In a robot's elbow, this shaft carries the roll torque, 17 N m rated and 40 at peak, from a strain wave gear to the forearm's hub over ±180°; a separate large bearing at the hub takes the bending. From the gear cup's face as datum, the cup has a 16 mm bore and six M5 holes on a circle of 25; a ball bearing of 35 x 47 x 7 sits from 1 to 8 and a lip seal for 35 from 9 to 16, and the hub's face lies at 138, as the floor of a recess 59 wide and 8 deep, with a 20 mm bore. Between seal and hub an 8 mm cable bundle coils round the shaft at a radius of about 30, tightens as the joint turns, and leaves through the hub 20 off the axis, by a 14 mm hole; a split rubber bush, 14 x 8 and 8 long, sits in the shaft's part of that hole and holds the bundle. The gear side is full of grease; 120 a year.

Torque is modest here, and the cables want the space, so the shaft is thick only where bearing and seal need it. The 35 mm journal ends at 19. From there to 130 the neck is 25, which leaves the coil room to tighten. At 40 N m the neck sees 16 × 40,000 / (π × 25³) = 13 MPa, and at 17 N m it twists 0.035°.

C45 bar is turned and blackened. Spigots of 16 and 20 centre the cup and the hub.

The cup's six M5 threads end at 9.5 and their drilled holes at about 12, still inside the thick journal. At 8 kN each they grip 72 N m in grease.

At the other end a flange of 58 x 8 meets the hub. A circle of 40 has room for six M6, but the cables' 14 mm hole takes one place. The remaining five, at 12 kN each, grip about 140 N m.

The part in OpenSCAD (millimetres):

```openscad
// Roll shaft.

$fn = 96;
eps = 0.01;

FIT = 0.02;
LEAD_IN = 0.5;
TIGHT = 0.004;  // on the radius of a ball bearing's journal and seat
M5_PITCH = 0.8;
M5_TAP_DRILL = 4.2;

function polar(r, angle) = [r * cos(angle), r * sin(angle)];
function ring(d, count, start = 0) = [for (k = [0 : count - 1]) polar(d / 2, start + 360 * k / count)];

function xy(p) = [p[0], p[1]];
function toward(p, q, distance) = p + (q - p) / norm(q - p) * distance;

// The points of a profile whose corners are (r, z) or (r, z, chamfer).
function chamfered(profile) =
    let (n = len(profile))
    [for (i = [0 : n - 1])
        let (here = profile[i], p = xy(here),
             before = xy(profile[(i + n - 1) % n]), after = xy(profile[(i + 1) % n]))
        each len(here) > 2 ? [toward(p, before, here[2]), toward(p, after, here[2])] : [p]];

// A profile (r, z) revolved about z.
module turned(profile) {
    rotate_extrude($fn = 192) polygon(chamfered(profile));
}

HUB_SCREWS = ring(25, 6);  // at 8 kN each the hub screws grip 72 Nm in grease
HUB_THREAD = 5;
HUB_THREAD_DEPTH = 9.5;

ROLL_JOURNAL = 17.5 + TIGHT;
ROLL_NECK = [25, 19, 130];  // the harness coils round the neck: diameter, from, to
ROLL_FLANGE = 138;
ROLL_SHAFT = [
    [0, -3], [8 - FIT, -3, LEAD_IN], [8 - FIT, 0],
    [ROLL_JOURNAL, 0, 1], [ROLL_JOURNAL, ROLL_NECK[1]],
    [ROLL_NECK[0] / 2, ROLL_NECK[1]], [ROLL_NECK[0] / 2, ROLL_NECK[2]],
    [29, ROLL_NECK[2], LEAD_IN], [29, ROLL_FLANGE, LEAD_IN],
    [10 - FIT / 2, ROLL_FLANGE], [10 - FIT / 2, 145, 1], [0, 145]
];
ROLL_SCREWS = [for (k = [1 : 5]) ring(40, 6, 90)[k]];  // at 12 kN each they grip 140 Nm

// A tapped hole going up from z = 0, with its tap drill running on by three pitches.
module hub_tap() {
    translate([0, 0, -eps]) {
        cylinder(d = HUB_THREAD, h = HUB_THREAD_DEPTH + eps);
        cylinder(d = M5_TAP_DRILL, h = HUB_THREAD_DEPTH + 3 * M5_PITCH + eps);
    }
}

module through_flange(d) {
    translate([0, 0, ROLL_NECK[2] - eps])
        cylinder(d = d, h = ROLL_FLANGE - ROLL_NECK[2] + 2 * eps);
}

difference() {
    turned(ROLL_SHAFT);
    for (p = HUB_SCREWS) translate(p) hub_tap();
    for (p = ROLL_SCREWS) translate(p) through_flange(6);
    translate([0, 20]) through_flange(14);
}
```
